A hand-turned demonstration stand needs a foot that closes its underside. Take the flat underside of the stand's body as z = 0, with z up.

- The body is 180 mm across. Its underside is flat outside a 120 mm circle and has four pilot holes on a 140 mm circle, 11 mm deep, for 2.9 x 16 mm tapping screws with heads 5.5 mm across and 2.4 mm high.
- A spindle turns on the centre line. Its 8 mm end hangs to z = -3 and must touch nothing.
- The spindle's nut, 13 mm across flats, should be reachable from below with a 13 mm socket, 20 mm across its outside, while the foot is on.
- No screw head may touch the bench.
- The rest of the stand weighs about 1.4 kg and is pushed by hand.
- Five a year, used indoors.

The loads are a hand's push and 1.4 kg, spread over a wide ring, so plastic is enough. At five a year a mould makes no sense; the foot is turned from a slice of black ABS rod, then drilled and counterbored.

It is 174 mm across, 3 mm inside the body's edge all round, and 11 mm high. Four 3.4 mm holes on the 140 mm circle have recesses 6.5 mm wide and 4 mm deep from below, so the 2.4 mm heads stay well off the bench. That leaves 7 mm under each head and puts 9 mm of screw into the body's 11 mm holes.

Inside, a recess 120 mm across and 8 mm deep matches the body's opening. The spindle's end hangs 3 mm into it and stays 5 mm above the 3 mm floor. A 22 mm hole in the floor lets the socket through to the nut.

The part in FreeCAD (millimetres):

```python
"""Fixture base. It stands on z = 0, so the body's underside, the brief's z = 0, lies at z = 11 here."""

import math
import FreeCAD as App
import Part
from FreeCAD import Vector

M3 = 3
CLEAR = {M3: 3.4}
BREAK, LEAD_IN = 0.3, 0.5
BASE_OD, BASE_HEIGHT = 174, 11
BASE_FLOOR, BASE_ROOM, BASE_BORE, BASE_SCREWS, BASE_SCREW_SEAT = 3, 120, 22, 140, 4
TAPPING_ROOM = 6.5
BASE_SECTION = [(BASE_BORE, 0, LEAD_IN), (BASE_OD, 0, 1.5), (BASE_OD, BASE_HEIGHT, BREAK), (BASE_ROOM, BASE_HEIGHT, LEAD_IN), (BASE_ROOM, BASE_FLOOR), (BASE_BORE, BASE_FLOOR, LEAD_IN)]


def half_section(section):
    """The corners of a turned section as (radius, height), with its chamfers cut."""
    corners, points = [Vector(c[0] / 2, c[1], 0) for c in section], []
    for k, corner in enumerate(section):
        here, sides = corners[k], (corners[k - 1], corners[(k + 1) % len(corners)])
        points += [here + (side - here).normalize() * corner[2] for side in sides] if len(corner) > 2 else [here]
    return [(p.x, p.y) for p in points]


def turned(section):
    points = [Vector(r, 0, z) for r, z in half_section(section)]
    half = Part.Face(Part.makePolygon(points + points[:1]))
    return half.revolve(Vector(0, 0, 0), Vector(0, 0, 1), 360)


def bolt_circle(diameter, count, start=45):
    return [(diameter / 2 * math.cos(a), diameter / 2 * math.sin(a)) for a in (math.radians(start + 360 * k / count) for k in range(count))]


BASE_HOLES = bolt_circle(BASE_SCREWS, 4)

base = turned(BASE_SECTION)
for x, y in BASE_HOLES:
    base = base.cut(Part.makeCylinder(CLEAR[M3] / 2, BASE_HEIGHT, Vector(x, y, 0)))
    base = base.cut(Part.makeCylinder(TAPPING_ROOM / 2, BASE_SCREW_SEAT, Vector(x, y, 0)))

result = base
Part.show(result)
```
